- Separates a drone's battery from the circuit board above it, so that a sliding or swollen pack cannot touch the parts. Datum: floor z 0, x and y from the craft's middle, front is −y; mm.
- Battery: 20 wide, y −18.8 to 25.2, top at z 13.75. It slides in from the back and may swell by a tenth of its 8.5 thickness.
- Board: underside at z 17.6, low parts on it, 0.8 thick. It has 1.6 holes at (0, −11.5) and (0, 10), under bosses with 1.1 holes.
- Two 2 mm posts come down through the board to z 15.7 at (0, −17.5) and (0, 15.2).
- Battery socket: 7.6 wide, y −28.4 to −22.4, hangs below the roof's level. Plugging in pushes it forward.
- A switch hangs to z 13.9; its inner side is at x −10.75.
- 50,000 a year.

The roof has 3.85 mm between cell and board, so it is a flat ABS moulding 1.1 thick, with its underside at z 14.6. That leaves 0.85 for swelling and 1.9 for the board's parts.

It is 20.8 wide: enough to cover the cell, and 0.35 clear of the switch. In front it narrows to a frame with a 7.8 x 6.2 window, which braces the socket when the battery pushes on it. The rear lower edge is chamfered so that the pack does not catch.

Two cups rise to the board. Screws of 1.4 x 5 go up through them and hold roof and board together, with about 3 mm of thread in the bosses. Their heads sit sunk, 0.75 above the underside, so the cell slides past.

Collars 1 mm high take the posts' ends. They locate the roof, and the posts back it against a swelling cell.

CAD program (CadQuery, mm):

```python
"""Bay roof. A flat ceiling between the cell and the flight board, with the board's screws sunk in it. Its frame braces the power socket."""

import math
import cadquery as cq

WALL = 1.0
RIB_DRAFT = 0.7
PLAY = 0.1
LEAD_IN = 0.3
CLEAR_D = 1.6
SOCKET_D = 3.2
BOARD_SCREWS = [(0, -11.5), (0, 10)]
CELL_L = 44
TAB_T = 0.2
ROOF_Z, ROOF_T, ROOF_W, ROOF_END, CUP_D = 14.6, 1.1, 20.8, 24.5, 5  # the cell may swell by 10% under it
BUFFER_FITTED = 2.1
HINGE_Y = 27.5
PLUG_L = 3.6
SOCKET_L = 6
SOCKET_W = 7.6
CELL_END = HINGE_Y - BUFFER_FITTED - TAB_T
BAY_FRONT = CELL_END - CELL_L
PLUG_Y = BAY_FRONT - PLUG_L
POWER_Y = PLUG_Y - SOCKET_L / 2
FLIGHT_Z = 17.6
BOARD_POSTS, POST_D = [(0, -17.5), (0, 15.2)], 2


def turned(*profile):
    """A solid of revolution about z from corners (radius, z)."""
    return cq.Workplane("XZ").polyline(profile).close().revolve(360, (0, 0), (0, 1))


def post(diameter, root, tip, draft=RIB_DRAFT):
    """A drafted boss or core pin of that diameter at its tip."""
    return turned((0, root), (diameter / 2 + abs(tip - root) * math.tan(math.radians(draft)), root), (diameter / 2, tip), (0, tip))


def mirrored(half):
    return [*half, *[(-x, y) for x, y in reversed(half)]]


top, seat, frame = ROOF_Z + ROOF_T, FLIGHT_Z - ROOF_T, SOCKET_W / 2 + 1.8
roof = (
    cq.Workplane("XY", origin=(0, 0, ROOF_Z))
    .polyline(mirrored([(frame, PLUG_Y - SOCKET_L - 1.8), (frame, PLUG_Y), (ROOF_W / 2, BAY_FRONT), (ROOF_W / 2, ROOF_END)]))
    .close()
    .extrude(ROOF_T)
    .faces(">Y").edges("<Z").chamfer(LEAD_IN)
)
roof = roof.cut(
    cq.Workplane("XY", origin=(0, POWER_Y, ROOF_Z))
    .box(SOCKET_W + 2 * PLAY, SOCKET_L + 2 * PLAY, ROOF_T, centered=(True, True, False))
)

collar = turned((POST_D / 2, top), (POST_D / 2 + ROOF_T + PLAY, top), (POST_D / 2 + ROOF_T, top + WALL), (POST_D / 2 + LEAD_IN, top + WALL), (POST_D / 2 + 0.02, top + WALL - LEAD_IN))
for x, y in BOARD_POSTS:
    roof = roof.union(collar.translate((x, y, 0)))

cup = post(CUP_D, top, FLIGHT_Z)
screw_hole = turned((0, ROOF_Z), (SOCKET_D / 2 + LEAD_IN, ROOF_Z), (SOCKET_D / 2, ROOF_Z + LEAD_IN), (SOCKET_D / 2 - 0.05, seat), (CLEAR_D / 2, seat), (CLEAR_D / 2, FLIGHT_Z), (0, FLIGHT_Z))
for x, y in BOARD_SCREWS:
    roof = roof.union(cup.translate((x, y, 0))).cut(screw_hole.translate((x, y, 0)))

result = roof
```
